- This is the clear window of a toy dinosaur's right eye, lit from behind by a blue 3 mm LED.
- Datum: the eye's centre on its seat, a plane in the head shell turned 8° toward the front from the head's side. Outlines are seen square to the head's side.
- Opening in the shell: 19.2 mm round, its top cut off by an arc of radius 34.5 mm centred 12.3 mm behind and 28.6 mm below the datum.
- Pocket inside the shell: 1.05 mm larger all round than the opening, open inward from the seat.
- A reflector lies behind. Its 1 mm plate starts 1 mm under the seat; its middle, 1.3 mm inside a 19 mm eye outline, carries a pupil rising 0.6 mm over the seat.
- Children press it, and the toy falls 0.75 m.
- Needed: 200,000 a year, indoors.

The window must be clear and take knocks, so it is polycarbonate, moulded and tinted blue. Its outline follows the opening with 0.1 mm of play at the seat.

A flange, 1 mm wide and 1 mm thick, lies in the pocket against the seat. The lens goes in from inside, so pressing on it loads the glue but a pull from outside meets the shell. The flange is hidden, and takes the gate.

The front is part of a sphere of 60 mm radius and stands 2.5 mm over the seat at its centre. The back is hollowed to leave a 1.2 mm wall, which follows the front, so the thickness stays even. The hollow's roof is 1.3 mm over the seat at the centre and clears the reflector's pupil. A raised ring of 14.6 mm, about 0.35 mm high, runs round the front and is cut off under the lid.

The outline, the flange's rim and the hollow have 1° of draft, because straight walls up to 2.4 mm high would drag in the mould. The outside narrows toward the front, and the hollow toward its roof; all are true to size at the seat. That moves a wall by 0.04 mm at most and takes up no play at the opening, where the gap widens to 0.14 mm at the front. The flange's inner edge takes 0.02 mm of its 0.15 mm of play in the pocket.

The part in OpenSCAD (millimetres):

```openscad
/*
Right eye lens, placed as in the toy: the snout points to -x, up is +z and outward is +y.

The datum, the eye's centre on its seat, lies at (-27, 12.4, 89.3). The lens is drawn as the left one, then mirrored.
*/

$fn = 96;

DRAFT = 1;
EYE = [-27, 89.3];
EYE_D = 19;
LID = [-14.7, 60.7];
LID_R = 34.4;
EYE_SEAT_OUT = 12.4;
EYE_TOE_IN = 8;
EYE_FLANGE = 1;
LENS_THICK = 1.2;
LENS_RISE = 2.5;
LENS_R = 60;
LENS_RING_D = 14.6;

function spot(centre, out) = [centre[0], -out, centre[1]];

// A drafted round: d is true at end, and grows toward the head's middle.
module barrel(centre, d, end) {
    rotate([90, 0, 0])
        translate([centre[0], centre[1], 0])
            cylinder(h = end, r1 = d / 2 + end * tan(DRAFT), r2 = d / 2);
}

// Places its children on the lens's seat, or on a plane that far outside it.
module eye_plane(rise = 0) {
    translate(spot(EYE, EYE_SEAT_OUT + rise))
        rotate([90, 0, -EYE_TOE_IN])
            children();
}

// A drafted round, square to the head's side as the mould opens. It narrows outward, and r is true at the seat.
module eye_round(centre, r) {
    tilt = tan(EYE_TOE_IN);
    narrowing = tan(DRAFT);
    seat_out = EYE_SEAT_OUT + (centre[0] - EYE[0]) * tilt;
    // The seat lies further out at the rear, where the round is narrower; a slight shift to the rear makes up for it.
    barrel([centre[0] + r * tilt * narrowing, centre[1]], 2 * (r - (24 - seat_out) * narrowing), 24);
}

// The eye's outline, grown and drafted, between two heights over the seat, measured along y.
module eye_slab(grow, low, high) {
    thick = (high - low) * cos(EYE_TOE_IN);
    intersection() {
        eye_round(EYE, EYE_D / 2 + grow);
        eye_round(LID, LID_R + grow, $fn = 360);
        eye_plane(low)
            translate([0, 0, thick / 2])
                cube([40, 40, thick], center = true);
    }
}

// The outer cap of the lens's ball, wider than the eye and deeper than the flange.
module lens_ball(under) {
    r = LENS_R - under;
    reach = 14;
    depth = 6;
    eye_plane(LENS_RISE)
        rotate_extrude()
            polygon(concat(
                [[0, -depth]],
                [for (a = [0 : reach]) [r * sin(a), r * cos(a) - LENS_R]],
                [[r * sin(reach), -depth]]
            ));
}

module bead() {
    eye_plane(LENS_RISE - pow(LENS_RING_D, 2) / 8 / LENS_R - 0.3)
        rotate_extrude()
            translate([LENS_RING_D / 2, 0])
                circle(r = 0.65, $fn = 48);
}

module left_lens() {
    difference() {
        union() {
            intersection() {
                eye_slab(0, -0.5, 4);
                lens_ball(0);
            }
            eye_slab(EYE_FLANGE, -1, 0);
            intersection() {
                bead();
                eye_slab(-0.3, 0, 4);
            }
        }
        intersection() {
            eye_slab(-LENS_THICK, -2, 4);
            lens_ball(LENS_THICK);
        }
    }
}

mirror([0, 1, 0]) left_lens();
```
